- Where: the front end of a robot's welded aluminium forearm, one on each side of the wrist's hub.
- Datum: the wrist pivot's axis and the forearm's middle plane.
- Hub: 56 wide, centred.
- Side plates: 10 thick, with their inner faces 65 mm from the middle plane, 96 high, with a round end about the pivot and a 76 mm hole in it.
- Top and bottom plates end 70 mm behind the pivot.
- Pin: 42 mm. On one side its flange, on the other a cover, both 72 across, are held by four M6 × 25 screws on a 56 mm circle. The flange is 6 thick.
- Load: about 10 kN on each side in a crash.
- Mass counts, as it hangs far out. 20 a year.

The 10 mm side plate is too thin to hold a pin and its screws, so a thick piece is welded inside it. I use 35 mm 6061-T6, which leaves 2 mm on each side of the hub.

Its outline follows the side plate: a radius of 48 about the pivot and 96 high, running back 70 to meet top and bottom plate. It is plasma-cut.

Through the side plate's hole I cut a spot face of 74, 2 deep, after welding. Flange and cover then sit square on fresh metal. The bore is 42 and leaves 27 mm of metal round it. Pressure from 10 kN is only 10,000 / (42 × 33) = 7 MPa.

The thickness also suits the screws. Threads in aluminium should be long: these are 21 deep, and the holes still end blind. Both prongs get the same holes, so one part serves pin flange and cover.

The model, in CadQuery:

```python
"""Forearm prong, about the wrist pivot's axis. x points back along the forearm; z points outward from the inner face, which lies 30 mm from the forearm's middle plane."""

import math
import cadquery as cq

LEAD = 0.5  # lead-in chamfer of seats, shaft ends and tapped holes
FACED = 2  # what facing or spot-facing takes off a plate after welding
SPOT_PLAY = 2  # of a flange or ring in its spot face
DRILL_POINT = 118
PITCH = {5: 0.8, 6: 1, 8: 1.25, 10: 1.5, 12: 1.75, 16: 2, 20: 2.5}
FORK_T = 35
PIN = 42
PIN_FLANGE = 72
PIN_CIRCLE = 56
PIN_SCREW = 6
PIN_THREAD = 21
PIN_SCREWS = 4
BEAM_H = 96
PRONG_L = 70


def polar(r, angle, centre=(0, 0)):
    return (centre[0] + r * math.cos(math.radians(angle)), centre[1] + r * math.sin(math.radians(angle)))


def ring_of(circle, count, start=0):
    return [polar(circle / 2, start + 360 * k / count) for k in range(count)]


PIN_SPOT = PIN_FLANGE + SPOT_PLAY
PIN_HOLES = ring_of(PIN_CIRCLE, PIN_SCREWS, 45)


def point_height(d):
    return d / 2 / math.tan(math.radians(DRILL_POINT / 2))


def tapped_blind(m, depth):
    core = m - PITCH[m]
    drilled = depth + 3 * PITCH[m]
    return (
        cq.Workplane("XZ")
        .polyline([
            (0, 0),
            (m / 2 + LEAD, 0),
            (m / 2, -LEAD),
            (m / 2, -depth),
            (core / 2, -depth),
            (core / 2, -drilled),
            (0, -drilled - point_height(core)),
        ])
        .close()
        .revolve(360, (0, 0, 0), (0, 1, 0))
    )


def prong_outline():
    return (
        cq.Workplane("XY")
        .moveTo(0, -BEAM_H / 2)
        .lineTo(PRONG_L, -BEAM_H / 2)
        .lineTo(PRONG_L, BEAM_H / 2)
        .lineTo(0, BEAM_H / 2)
        .threePointArc((-BEAM_H / 2, 0), (0, -BEAM_H / 2))
        .close()
    )


prong = (
    prong_outline()
    .extrude(FORK_T)
    .faces(">Z")
    .workplane(origin=(0, 0, FORK_T))
    .cboreHole(PIN, PIN_SPOT, FACED)
)
prong = prong.edges(cq.selectors.RadiusNthSelector(0)).edges(">Z").chamfer(LEAD)

screw_hole = tapped_blind(PIN_SCREW, PIN_THREAD)
for x, y in PIN_HOLES:
    prong = prong.cut(screw_hole.translate((x, y, FORK_T - FACED)))

result = prong
```
